Please design the guide that steers one carbon brush onto the commutator of a closed 180 V DC motor and carries its current. We need 20,000 a year, two per motor.

Measure everything inward from the underside of the brush's contact plate, which rests on the guide's outer end.

- **Plate:** 6.5 x 9.5 mm. A screw cap, tightened with a screwdriver, presses it down.
- **Carbon:** 5 x 8 mm in section and 16 mm long. Its back is at 9 mm when new, and it feeds inward by 10 mm as it wears. It must not turn.
- **Commutator:** surface at 24.8 mm.
- **Holder:** moulded bakelite, surrounding the guide from 0.5 to 12.3 mm.
- **Supply terminal:** pushed on from the inner end against the holder. Its window is 7.2 mm wide, and its two spring tongues, 9.8 mm apart, bite at about 13.3 mm. They face each other along the carbon's 8 mm side.

Current is 1.7 A rms, doubling at jams. Expect carbon dust and air near 100 °C.

The guide is a slide and a conductor in one, so I saw it from drawn rectangular brass tube, C260. One cross hole is drilled, and tumbling takes off the burrs.

The 5.1 x 8.1 mm bore leaves the carbon 0.1 mm of total play in both directions and stops it turning. Outside, 7 x 10 mm passes the terminal's window and gives each tongue 0.1 mm of bite. That leaves a 0.95 mm wall, on which the contact plate overlaps by 0.7 mm all round. At a jam the weakest section, at the cross hole, carries 3.4 A / 23 mm² = 0.15 A/mm².

At 23 mm long, the guide stops 1.8 mm short of the commutator and still holds the last 4 mm of a carbon worn by 10 mm.

The holder is moulded round the tube. Resin fills the 3 mm hole through both wide walls, 5.4 mm from the outer end, and pegs the guide against the cap's thrust; the straight outside offers no other step. The hole lies behind even a new carbon, so the carbon crosses it only when it is changed.

The model, in OpenSCAD:

```openscad
// Brush guide. The holder's resin fills the cross hole, and pegs the guide against the cap's thrust.
// z = 0 is the outer face of the brush's contact plate, and +z points at the commutator.
// The plate's underside, from which the brief measures, is at z = brush_plate_t.

$fn = 96;

eps = 0.01;

brush_plate_t = 0.6;
guide_section = [7, 10];
guide_wall = 0.95;
guide_l = 23;
peg_d = 3;
peg_z = 6;

module guide_bore() {
    translate([0, 0, brush_plate_t - eps])
        linear_extrude(guide_l + 2 * eps)
            square([for (side = guide_section) side - 2 * guide_wall], center = true);
}

difference() {
    translate([0, 0, brush_plate_t])
        linear_extrude(guide_l)
            square(guide_section, center = true);
    guide_bore();
    translate([0, 0, peg_z])
        rotate([0, 90, 0])
            cylinder(d = peg_d, h = guide_section[0] + 2 * eps, center = true);
}
```
